This link joins the roll axis and the bending axis of a welding robot's wrist, which cross at right angles; their crossing is the datum. Behind it, at 222 mm, it bolts to a reducer's output, 160 mm across, with twelve tapped M10 holes on a 140 mm circle. To the right, at 70 mm, it bolts to a second such output, whose M10 holes are drilled to order on the same circle. Each output has an O-ring in its face, 100 mm inside and 3 mm thick. Along the rear axis it holds two 6209 bearings (85 × 19 mm) for drive shafts, from 222 to 203 and from 139 to 120 mm behind the datum, and a wave spring, 3 mm high, in front of the second. On the left, between 44 and 60 mm, sit a 6811 bearing and a seal, both 72 mm outside.

Bevel gears meet in the middle. The rear reducer can peak at 3,600 N·m, the right one at 3,500. The tool's housing swings round the cross axis and, between 80 and 155 mm behind the datum, passes 59 mm from the rear axis. It must keep grease in and water out; 1,500 a year.

Two crossing tubes with a flange each are hard to build up from bar, so this is a ductile iron casting, poured in shell cores and then bored from three sides.

The neck is 104 mm across, 7 mm inside the path of the swinging housing. One straight 85 mm bore takes both 6209 bearings, so they line up, and leaves a 9.5 mm wall. Bending it with the right reducer's 3,500 N·m, on a section modulus of 61 cm³, gives 57.4 MPa. Twisting it with the rear one's 3,600 N·m, on 122 cm³, gives 29.5 MPa of shear. Together they come to √(57.4² + 3 × 29.5²) ≈ 77 MPa, against a yield of 250 or more.

Both flanges are 178 mm or so across and have a 5 mm recess that centres the reducer's output. The rear one has twelve screws. The neck is in the way of the right one's ring, so that has eleven, 23° apart, with the gap behind. At 45 kN a screw and a friction of 0.15, they hold 11 × 45,000 × 0.15 × 0.07 ≈ 5,200 N·m.

The model, in build123d:

```python
"""Wrist body."""

from functools import cache
from math import cos, radians, sin, tan
from typing import NamedTuple
from build123d import *

FACING_FRONT = Plane((0, 0, 0), x_dir=(0, 1, 0), z_dir=(1, 0, 0)).location
FACING_LEFT = Plane((0, 0, 0), x_dir=(1, 0, 0), z_dir=(0, 1, 0)).location
FACING_RIGHT = Plane.XZ.location
OVER = Rot(180, 0, 0)


def front(x, y, z):
    return Pos(x, y, z) * FACING_FRONT


def left(x, y, z):
    return Pos(x, y, z) * FACING_LEFT


def right(x, y, z):
    return Pos(x, y, z) * FACING_RIGHT


def up(z):
    return Pos(0, 0, z)


def down(z):
    return Pos(0, 0, z) * OVER


def polar(radius, angle, about=(0, 0)):
    return about[0] + radius * cos(radians(angle)), about[1] + radius * sin(radians(angle))


def on_circle(d, angles, about=(0, 0)):
    return tuple(polar(d / 2, angle, about) for angle in angles)


def circle_of(count, d, first=0):
    return on_circle(d, [first + k * 360 / count for k in range(count)])


CENTRE = ((0, 0),)
PITCH = {3: 0.5, 4: 0.7, 5: 0.8, 6: 1, 8: 1.25, 10: 1.5, 12: 1.75, 14: 1.5, 16: 2, 20: 2.5, 33: 2, 36: 2}
TAP_DRILL = {3: 2.5, 4: 3.3, 5: 4.2, 6: 5, 8: 6.8, 10: 8.5, 12: 10.2, 14: 12.5, 16: 14, 20: 17.5, 33: 31, 36: 34}
CLEARANCE = {3: 3.2, 4: 4.5, 5: 5.5, 6: 6.6, 8: 9, 10: 11, 12: 13.5, 16: 17.5, 20: 22}
CAP_HEAD = {3: (5.5, 2.5), 4: (7, 3), 5: (8.5, 4), 6: (10, 5), 8: (13, 6), 10: (16, 8), 12: (18, 10), 16: (24, 14), 20: (30, 17)}  # ISO 4762: head, key
WASHER = {6: (6.4, 12, 1.6), 8: (8.4, 16, 1.6), 10: (10.5, 20, 2), 12: (13, 24, 2.5)}  # ISO 7089, 300 HV: bore, outside, thickness
STOCK = 3  # left on cast faces that are machined
LEAD = 0.8  # lead-in of seats and spigots
PLAY = 0.06  # comes off a spigot or a shaft that slides in
SEAT_PLAY = 0.04  # on a milled seat for the spigot of a bought motor or reducer


class Holes(NamedTuple):
    """Drilled from a face whose z points out of the metal."""

    face: Location
    points: tuple
    d: float
    depth: float
    tap: float = 0
    tap_depth: float = 0
    flat: bool = False
    reamed: bool = False
    fine: float = 0

    @property
    def pitch(self):
        return self.fine or PITCH[self.tap]


class Seat(NamedTuple):
    """Milled out above a floor: round, d across, from a cast hole or round a boss that stays."""

    floor: Location
    d: float
    height: float
    hole: float = 0
    boss: float = 0
    fit: bool = False


class Pad(NamedTuple):
    """Milled flat above a floor: a rectangle."""

    floor: Location
    width: float
    length: float
    height: float = STOCK


def tapped(face, points, d, length, through=False):
    return Holes(face, points, TAP_DRILL[d], length + (0 if through else 3 * PITCH[d]), d, length, flat=through)


class Bolts(NamedTuple):
    """Cap screws across a joint face whose z points to their heads; sunk: the depth of their counterbores. On aluminium and copper they have washers."""

    face: Location
    points: tuple
    d: int
    length: float
    grip: float
    sunk: float = 0
    washers: bool = False

    @property
    def under_head(self):
        return self.grip + (WASHER[self.d][2] if self.washers else 0)

    def on(self, place):
        return self._replace(face=place * self.face)

    def taps(self, through=0):
        return tapped(self.face, self.points, self.d, through or self.length - self.under_head + 2 * PITCH[self.d], bool(through))

    def holes(self):
        sinks = [Holes(self.face * up(self.grip + self.sunk), self.points, (WASHER[self.d][1] if self.washers else CAP_HEAD[self.d][0]) + 1, self.sunk, flat=True)] if self.sunk else []
        return sinks + ([Holes(self.face * up(self.grip), self.points, CLEARANCE[self.d], self.grip + 0.5)] if self.grip else [])

    def places(self):
        return [self.face * Pos(u, v, self.under_head) for u, v in self.points]


def dowel_holes(face, points, d, depth):
    return Holes(face, points, d, depth, reamed=True)


def datum(face):
    """The two links of each axis have one each. A gauge with two pins goes into both at the axis' zero, to master its encoder."""
    return dowel_holes(face, CENTRE, 6, 10)


class Reducer(NamedTuple):
    """A cycloidal reducer with its main bearings and output seal; the output faces +z."""

    name: str
    case: tuple  # where it starts, then (diameter, where that ends)
    inlet: float
    carrier: float
    rear: float
    out: float
    bore: float
    pocket: tuple
    bearings: tuple  # bore, width, and where each starts
    o_ring: tuple
    case_bolts: Bolts
    carrier_bolts: Bolts

    @property
    def spigot(self):
        return self.o_ring[0] - 2

    @property
    def seal(self):
        return (self.carrier - PLAY, self.carrier + 24, 9) if self.carrier > 200 else (self.carrier - PLAY, self.carrier + 11, 6)

    @property
    def seal_floor(self):
        return self.case[-1][1] - self.seal[2]


FOREARM_LENGTH = 1280
J4_REDUCER = Reducer("hollow cycloidal reducer 59:1, 1600 N m, with main bearings", (-28, (170, -10), (176, 0), (220, 36), (184, 58)), 156, 160, -26, 66, 60, (60, 0), (138, 14, -20, 25), (178, 3),
                     Bolts(up(0), circle_of(16, 202, 11.25), 8, 55, 36), Bolts(up(66), circle_of(12, 140, 15), 10, 45, 30))
J5_REDUCER = Reducer("cycloidal reducer 75:1, 1600 N m, with main bearings", (0, (220, 18), (176, 48)), 44, 160, 6, 58, 42, (42, 10), (140, 10, 10, 24), (178, 3),
                     Bolts(down(18), circle_of(16, 202, 11.25), 8, 25, 9.5, 8.5), Bolts(up(58), on_circle(140, range(-115, 116, 23)), 10, 35, 22, 2))
BELL_X = 992
WRIST_AXIS = front(0, 0, 0)
J4_SEAT = WRIST_AXIS * up(BELL_X - FOREARM_LENGTH)
NECK_D, NECK_BACK, WRIST_BARREL_D, BARREL_END, J5_FACE = 104, -227, 110, 60, -75
NECK_FLANGE, BARREL_FLANGE = -192, -46  # the backs of the two flanges, where the carriers' screws bear
INDEX_PAD = tapped(right(-210, -92, 0), tuple((0, v) for v in (-45, -30, 30, 45)), 5, 8)
QUILL_BEARINGS = (-222, -139)
WAVE_SPRING = 3
J5_SEAT = left(0, -128, 0)
TRAIN = left(0, 0, 0)


def outline(*corners):
    """A sketch through corners (u, v); a third number rounds a corner or, if negative, chamfers it."""
    points, cuts = [Vector(c[0], c[1]) for c in corners], []
    for k, corner in enumerate(corners):
        here, size = points[k], corner[2] if len(corner) > 2 else 0
        before, after = (points[k - 1] - here).normalized(), (points[(k + 1) % len(points)] - here).normalized()
        half = radians(before.get_angle(after)) / 2
        reach = size / tan(half) if size > 0 else -size
        middle = here + (before + after).normalized() * (size / sin(half) - size) if size > 0 else None
        cuts.append((here + before * reach, middle, here + after * reach))
    edges = []
    for (start, middle, end), following in zip(cuts, cuts[1:] + cuts[:1]):
        if (end - start).length > 1e-6:
            edges.append(Edge.make_line(start, end) if middle is None else Edge.make_three_point_arc(start, middle, end))
        if (following[0] - end).length > 1e-6:
            edges.append(Edge.make_line(end, following[0]))
    face = Face(Wire(edges))
    return face if face.normal_at().Z > 0 else -face


def oblong(u0, u1, v0, v1, corner=0):
    return outline((u0, v0, corner), (u1, v0, corner), (u1, v1, corner), (u0, v1, corner))


def centred(width, height, corner=0):
    return oblong(-width / 2, width / 2, -height / 2, height / 2, corner)


def disc(d, u=0, v=0):
    return Pos(u, v) * Face(Wire.make_circle(d / 2))


def turned(section, place=Location(), mode=Mode.ADD):
    """Revolves a section of corners (diameter, z) about the z of place."""
    with BuildPart(mode=Mode.PRIVATE) as body:
        revolve(FACING_RIGHT * outline(*[(c[0] / 2, *c[1:]) for c in section]), Axis.Z)
    add(place * body.part, mode=mode)


def slab(sketch, start, end, place=Location(), edge=0, draft=0, mode=Mode.ADD):
    """Extrudes a sketch along the z of place. edge rounds both rims, or with draft the far one."""
    with BuildPart(mode=Mode.PRIVATE) as body:
        extrude(up(start) * sketch, end - start, taper=draft)
        if edge:
            rims = body.faces().filter_by(Plane.XY).sort_by(Axis.Z)
            fillet(rims[-1].edges() + ([] if draft else rims[0].edges()), edge)
    add(place * body.part, mode=mode)


def cutters(f):
    """What a seat, a pad or a set of holes takes away."""
    with BuildPart(mode=Mode.PRIVATE) as cutter:
        if isinstance(f, Pad):
            slab(centred(f.width, f.length, 10), 0, f.height)
        elif isinstance(f, Seat):
            outer = [(f.d, f.height - LEAD), (f.d + 2 * LEAD, f.height)] if f.fit and not f.boss else [(f.d, f.height)]
            inner = [(f.boss - 2 * LEAD, f.height), (f.boss, f.height - LEAD)] if f.fit and f.boss else [(f.boss, f.height)]
            turned([(f.boss, 0), (f.d, 0), *outer, *inner])
        else:
            mouth = [(f.tap, 0), (f.tap, -f.tap_depth), (f.d, -f.tap_depth)] if f.tap else [(f.d, 0)]
            turned(list(dict.fromkeys([(0, 0), *mouth, (f.d, -f.depth), (0, -f.depth - (0 if f.flat else 0.3 * f.d))])))
    return [f.face * Pos(u, v) * cutter.part for u, v in f.points] if isinstance(f, Holes) else [f.floor * cutter.part]


def machine(*features):
    """Cuts the seats and pads, then the holes."""
    for kinds in ((Seat, Pad), Holes):
        if tools := [tool for f in features if isinstance(f, kinds) for tool in cutters(f)]:
            add(tools, mode=Mode.SUBTRACT)


@cache
def wrist_skin():
    with BuildPart() as skin:
        turned([(0, NECK_BACK - STOCK), (180, NECK_BACK - STOCK), (178, NECK_FLANGE + STOCK, 4), (NECK_D, NECK_FLANGE + STOCK, 7), (NECK_D, 0), (0, 0)], WRIST_AXIS)
        slab(centred(24, 108, 4), -24, 0, INDEX_PAD.face, edge=1.5, draft=2)
        turned([(0, J5_FACE - STOCK), (178, J5_FACE - STOCK), (176, BARREL_FLANGE, 4), (WRIST_BARREL_D, BARREL_FLANGE, 5), (WRIST_BARREL_D, BARREL_END + STOCK), (0, BARREL_END + STOCK)], TRAIN)
    return skin.part


@cache
def wrist_room():
    with BuildPart() as room:
        slab(disc(80), NECK_BACK - 20, 0, WRIST_AXIS)
        turned([(0, J5_FACE - 20), (82, J5_FACE - 20), (82, 41, 4), (66, 41), (66, BARREL_END + 20), (0, BARREL_END + 20)], TRAIN)
    return room.part


WRIST_BACK = [Seat(WRIST_AXIS * down(NECK_BACK), 186, STOCK, 80), Seat(J4_SEAT * down(J4_REDUCER.out), J4_REDUCER.carrier + SEAT_PLAY, 5, 80, fit=True), Seat(WRIST_AXIS * down(QUILL_BEARINGS[1] + 19 + WAVE_SPRING), 85, 102 + WAVE_SPRING, 80, fit=True)]
WRIST_FLANGE = Seat(WRIST_AXIS * up(NECK_FLANGE), 186, 8, boss=120)
WRIST_RIGHT = [Seat(TRAIN * down(J5_FACE), 184, STOCK, 82), Seat(J5_SEAT * down(J5_REDUCER.out), J5_REDUCER.carrier + SEAT_PLAY, 5, 82, fit=True)]
WRIST_LEFT = [Seat(TRAIN * up(BARREL_END), WRIST_BARREL_D + 6, STOCK, 66), Seat(TRAIN * up(BARREL_END - 16), 72, 16, 66, fit=True)]
WRIST_SPOT_FACES, J5_CARRIER_HOLES = J5_REDUCER.carrier_bolts.on(J5_SEAT).holes()
WRIST_HOLES = [*J4_REDUCER.carrier_bolts.on(J4_SEAT).holes(), J5_CARRIER_HOLES, INDEX_PAD, datum(Pos(-208, 0, 90)), datum(Pos(0, -62, 89))]

with BuildPart() as wrist:
    add(wrist_skin())
    add(wrist_room(), mode=Mode.SUBTRACT)
    machine(*WRIST_BACK, WRIST_FLANGE, *WRIST_RIGHT, *WRIST_LEFT, WRIST_SPOT_FACES, *WRIST_HOLES)

result = wrist.part
```
